Two slotted aluminium profiles meet at a right angle in our robot frame, one butted against the side of the other. Please design the piece that holds them square, in the open corner.

Measure from the corner. Both faces are 20 mm wide with a slot along the middle: mouth 6.2, lips 1.8 thick, 6.1 deep. M5 nuts can slide to any point in either slot. One profile ends 45 mm from the corner and the other runs on. Nothing may stand more than 1 mm above or below the 20 mm faces, since decks are bolted across them.

When the wheels stall against each other in a turn, the joint sees 2.8 N m in the plane of the two profiles. The frame's twist on uneven floors comes on top of that and will be tested on the whole frame. Students undo it with a hex key. 12,000 a year, from a tool without slides.

At 12,000 a year a die casting pays, and A380 lets me put ribs where a bent strip would open up. The two legs are 28 long and 3.5 thick. Two side webs join them, about 3 mm thick at the root and 2 at the top, with a 14 mm pocket between that takes a 10 mm washer and the screw head.

Each leg has one M5 screw, 18 mm from the corner. If the leg tips on its toe, 10 mm from the screw, the 2.8 N m puts 2.8 / 0.01 = 280 N on it, which is little for an M5. At 18 mm the two heads also clear each other, and a key goes straight in.

A tab on the back of each leg, 5.8 wide and 1.2 high, stands in the slot and lines the bracket up before the screws bite.

It is cast corner down with the legs rising at 45 degrees, so webs, pocket and tabs all draw in one direction. The 5.5 mm screw holes lie across that direction, so they are drilled afterwards. Then it is tumbled and painted black.

The model, in CadQuery:

```python
"""Corner bracket."""

from math import radians, sqrt, tan
import cadquery as cq

CELL = 20
KEY_WIDTH = 5.8  # what stands in a slot's mouth
LEG_LENGTH, LEG_THICK, GUSSET_REACH, GUSSET_GAP = 28, 3.5, 23.5, 14
CORNER_SCREW_AT, M5_CLEAR = 18, 5.5
TAB_FROM, TAB_LENGTH, TAB_HEIGHT = 4, 4, 1.2
OUTER_DRAFT, INNER_DRAFT = 1.2, 2.6
TOE_CHAMFER, POCKET_RADIUS = 0.4, 0.8  # a land for the gate and a casting radius


def slope(angle):
    return tan(radians(angle))


def on_leg(along, off, side=1):
    """A point of the corner bracket's section: along a leg from the corner, and off its back."""
    return side * (along - off) / sqrt(2), (along + off) / sqrt(2)


def corner_casting():
    """It lies as it is cast: the corner at the origin, the legs rising at 45 degrees to each side."""
    top = on_leg(LEG_LENGTH, LEG_THICK)[1]
    floor = on_leg(LEG_THICK, LEG_THICK)[1]
    outline = [(LEG_LENGTH - TOE_CHAMFER, 0), (LEG_LENGTH, TOE_CHAMFER), (LEG_LENGTH, LEG_THICK), (GUSSET_REACH, LEG_THICK)]

    wide = GUSSET_GAP / 2 + (top - floor) * slope(INNER_DRAFT)
    wedge = (
        cq.Workplane("XZ")
        .polyline([(0, floor), on_leg(LEG_LENGTH, LEG_THICK), on_leg(LEG_LENGTH, LEG_THICK, -1)])
        .close()
        .extrude(CELL, both=True)
    )
    pocket = (
        cq.Workplane("YZ")
        .polyline([(-GUSSET_GAP / 2, floor), (GUSSET_GAP / 2, floor), (wide, top), (-wide, top)])
        .close()
        .extrude(LEG_LENGTH, both=True)
        .intersect(wedge)
        .edges("not >Z")
        .fillet(POCKET_RADIUS)
    )

    narrow = CELL / 2 - top * slope(OUTER_DRAFT)
    drafted = (
        cq.Workplane("YZ")
        .polyline([(-CELL / 2, 0), (CELL / 2, 0), (narrow, top), (-narrow, top)])
        .close()
        .extrude(LEG_LENGTH, both=True)
    )
    bracket = (
        cq.Workplane("XZ")
        .polyline([(0, 0), *[on_leg(*p) for p in outline], *[on_leg(*p, -1) for p in outline[::-1]]])
        .close()
        .extrude(CELL / 2, both=True)
        .intersect(drafted)
        .cut(pocket)
    )

    # Tabs that stand in the slots
    tab = [(TAB_FROM, 0), (TAB_FROM, -TAB_HEIGHT), (TAB_FROM + TAB_LENGTH / 2, -TAB_HEIGHT), (TAB_FROM + TAB_LENGTH, 0)]
    for side in (1, -1):
        bracket = bracket.union(
            cq.Workplane("XZ")
            .polyline([on_leg(*p, side) for p in tab])
            .close()
            .extrude(KEY_WIDTH / 2, both=True)
        )
    return bracket


bracket = corner_casting()
# Round holes, so that the washers bear all round
for leg in (1, -1):
    x, z = on_leg(CORNER_SCREW_AT, 0, leg)
    back = cq.Plane(origin=(x, 0, z), xDir=(0, 1, 0), normal=(-leg, 0, 1))
    bracket = bracket.cut(cq.Workplane(back).circle(M5_CLEAR / 2).extrude(LEG_THICK))

result = bracket
```
